- Inside a blast cabinet, this sheet makes the rear exhaust shaft. Air must enter it from below and rise slowly, so that usable grit falls back and only dust leaves.
- Air flow: 600 m³/h, rising at no more than 1.3 m/s.
- Datum: the corner of right wall and back wall, heights above the work floor.
- Two exhaust ports in the back wall, each 150 x 100, centred 98 and 638 from the right wall and 321 up.
- A cheek plate closes the shaft 720 from the right wall.
- At least 540 of the chamber's 756 depth must stay free for work.
- Ricocheting grit strikes it; little should lie on top.
- Edges are welded to both walls and the cheek.
- Yearly need: 150.

The speed limit sets the depth. At 720 wide, a shaft 198 deep inside gives 0.167 m³/s / 0.143 m² = 1.17 m/s. The front face then stands 200 off the back wall and leaves 556 of floor.

The front drops to 61 above the floor, so air has to turn upward under its lip. It is only 195 high. Above it the roof climbs at 35° to the back wall and arrives 395 above the floor, clear of the ports' top edge at 371. The slope also lets most grit slide off.

One 2 mm S235 sheet does both faces, laser-cut as a rectangle with a single bend of 55°. The fold stiffens the long front. The roof's edge is cut square, so the sheet ends just over 1 mm short on its upper side and its lower corner touches the wall for the weld.

The model, in OpenSCAD:

```openscad
// Exhaust baffle.
// x runs from the cheek at 0 to the right wall at 720. The back wall is at y = 0,
// with the chamber towards -y. z = 0 is the front's lower edge, 61 above the work floor.

$fn = 96;

T = 2;
EXHAUST_W = 720;
EXHAUST_D = 200;
EXHAUST_H = 195;
EXHAUST_SLOPE = 35;

// Points along an arc about c, from angle a to angle b.
function arc(c, r, a, b) =
    let (n = ceil($fn * abs(b - a) / 360))
    [for (i = [0:n]) let (t = a + (b - a) * i / n) c + r * [cos(t), sin(t)]];

// From a gap off the back wall down the baffle's roof and front to its mouth.
module exhaust_section(gap = 0) {
    top = [-gap, EXHAUST_H + (EXHAUST_D - gap) * tan(EXHAUST_SLOPE)];
    roof = 90 + EXHAUST_SLOPE;  // the way the roof's outer face looks
    // The bend has an inner radius of T and an outer radius of 2 * T.
    bend = [-EXHAUST_D + 2 * T,
            EXHAUST_H + 2 * T * (tan(EXHAUST_SLOPE) - 1 / cos(EXHAUST_SLOPE))];

    polygon(concat(
        [top],
        arc(bend, 2 * T, roof, 180),
        [[-EXHAUST_D, 0], [-EXHAUST_D + T, 0]],
        arc(bend, T, 180, roof),
        [top - T * [cos(roof), sin(roof)]]
    ));
}

rotate([90, 0, 90])
    linear_extrude(EXHAUST_W)
        exhaust_section(T * sin(EXHAUST_SLOPE));
```
